This part is the surface of an outdoor gas fire table, at most 800 mm square, with a fire bowl in its middle. It lies on a square frame of 20 mm tube centred 250 mm from the middle; on each side two more tubes, 200 mm either side of the centre line, reach out to 352 mm. The bowl's body is 372 mm square, with a 408 mm square rim 0.8 mm thick, held by one M4 screw at the middle of each side, 198.5 mm from the centre. A 412 mm square lid with an 11.9 mm deep edge must stand outside that rim and finish flush. The surface carries 200 kg spread out, or 500 N pressed 30 mm in from a corner, and stands in the rain. 20,000 a year.

The top needs a flat surface, a sunk seat for bowl and lid, and stiff edges. I make all three from one 1 mm sheet of DC01 steel, powder coated. A die cuts the window, forms the well and blanks the outline; a brake folds the skirt and hems.

The well is 414 mm square, 1 mm clear of the lid all round, and 12 mm deep, so the lid comes flush once both are coated. Its ledge leaves a 382 mm opening, 5 mm clear of the bowl's upright walls on each side. Four 5.4 mm holes take clinch nuts, as 1 mm sheet holds no thread. The well's corners are cut out and the ledges mitred, so that they fold from the flat.

At 711 mm square, the hem clears the tube ends by 0.5 mm. The skirt is 26 mm deep, and its folded-in edge stiffens the overhang and hides the raw edge. The corners have a 0.3 mm seam for welding shut.

CAD program (FreeCAD, mm):

```python
"""Tabletop."""

import FreeCAD as App
import Part
from FreeCAD import Vector

TOP_T = 1
CLINCH_M4 = 5.4
TOP = 711
SKIRT = 26
WELL = 414
WELL_DEPTH, LEDGE = 12, 16  # the ledge that carries pan and lid
SEAM = 0.3  # folded corners keep a hairline seam; the top's are then welded shut and ground
HEM, HEM_R = 5, 1.5  # the skirt's edge is folded in
HEM_LENGTH = TOP - 2 * (2 * HEM_R + SEAM)
RIM_SCREW = 198.5


def block(size, depth, x=0, y=0, z=0):
    """A square block centred on x, y that reaches down from z."""
    return Part.makeBox(size, size, depth, Vector(x - size / 2, y - size / 2, z - depth))


def tray(size, depth, radius, inset):
    """The room within a flanged sheet's outer face, or within its inner face at an inset of one thickness."""
    room = block(size - 2 * inset, depth, z=-inset)
    return room.makeFillet(radius - inset, room.Faces[5].Edges)  # top face


QUARTERS = [(1, 0), (0, 1), (-1, 0), (0, -1)]  # cosine and sine of each quarter turn


def top_form(inset):
    well = block(WELL + 2 * inset, WELL_DEPTH + inset)
    well = well.makeFillet(TOP_T + inset, well.Faces[4].Edges)  # bottom face
    reach = WELL / 2 + 2 * TOP_T
    mouth = App.BoundBox(-reach, -reach, -2 * TOP_T, reach, reach, TOP_T)
    form = tray(TOP, SKIRT - HEM_R, 2 * TOP_T, inset).cut(well)
    return form.makeFillet(2 * TOP_T - inset, [e for e in form.Edges if mouth.isInside(e.CenterOfMass)])


def top_window():  # the ledges are mitred so that they fold from one blank
    mouth = WELL / 2 + 2 * TOP_T
    wall_end = mouth - WELL_DEPTH - 3 * TOP_T
    mitre = [(WELL / 2 - LEDGE, wall_end - LEDGE + TOP_T), (WELL / 2 - TOP_T, wall_end), (mouth, wall_end)]
    corner = [*mitre, (mouth, mouth), *((y, x) for x, y in reversed(mitre))]
    return [Vector(c * x - s * y, s * x + c * y, 0) for c, s in QUARTERS for x, y in corner]


corners = [(x, y) for x in (-TOP / 2, TOP / 2) for y in (-TOP / 2, TOP / 2)]
outline = top_window()
window = Part.Face(Part.makePolygon(outline + outline[:1])).extrude(Vector(0, 0, -SKIRT))
seams = [block(2 * (TOP_T + SEAM), SKIRT, x, y) for x, y in corners]
reliefs = [block(4 * TOP_T, 2 * TOP_T, x, y) for x, y in corners]  # bend reliefs
rim_holes = [
    Part.makeCylinder(CLINCH_M4 / 2, 6, Vector(RIM_SCREW * c, RIM_SCREW * s, -WELL_DEPTH - 3))
    for c, s in QUARTERS
]

top = top_form(0).cut(top_form(TOP_T)).cut(window)
for tool in seams + reliefs + rim_holes:
    top = top.cut(tool)

# the hems
hem_x, hem_z = TOP / 2 - HEM_R, HEM_R - SKIRT


def hem_point(x, z):
    return Vector(hem_x + x, -HEM_LENGTH / 2, hem_z + z)


inner_r = HEM_R - TOP_T
hem_wire = Part.Wire(
    [
        Part.Arc(hem_point(HEM_R, 0), hem_point(0, -HEM_R), hem_point(-HEM_R, 0)).toShape(),
        Part.makeLine(hem_point(-HEM_R, 0), hem_point(-HEM_R, HEM)),
        Part.makeLine(hem_point(-HEM_R, HEM), hem_point(-inner_r, HEM)),
        Part.makeLine(hem_point(-inner_r, HEM), hem_point(-inner_r, 0)),
        Part.Arc(hem_point(-inner_r, 0), hem_point(0, -inner_r), hem_point(inner_r, 0)).toShape(),
        Part.makeLine(hem_point(inner_r, 0), hem_point(HEM_R, 0)),
    ]
)
hem = Part.Face(hem_wire).extrude(Vector(0, HEM_LENGTH, 0))
for angle in (0, 90, 180, 270):
    top = top.fuse(hem.rotated(Vector(0, 0, 0), Vector(0, 0, 1), angle))

result = top.removeSplitter()
Part.show(result)
```
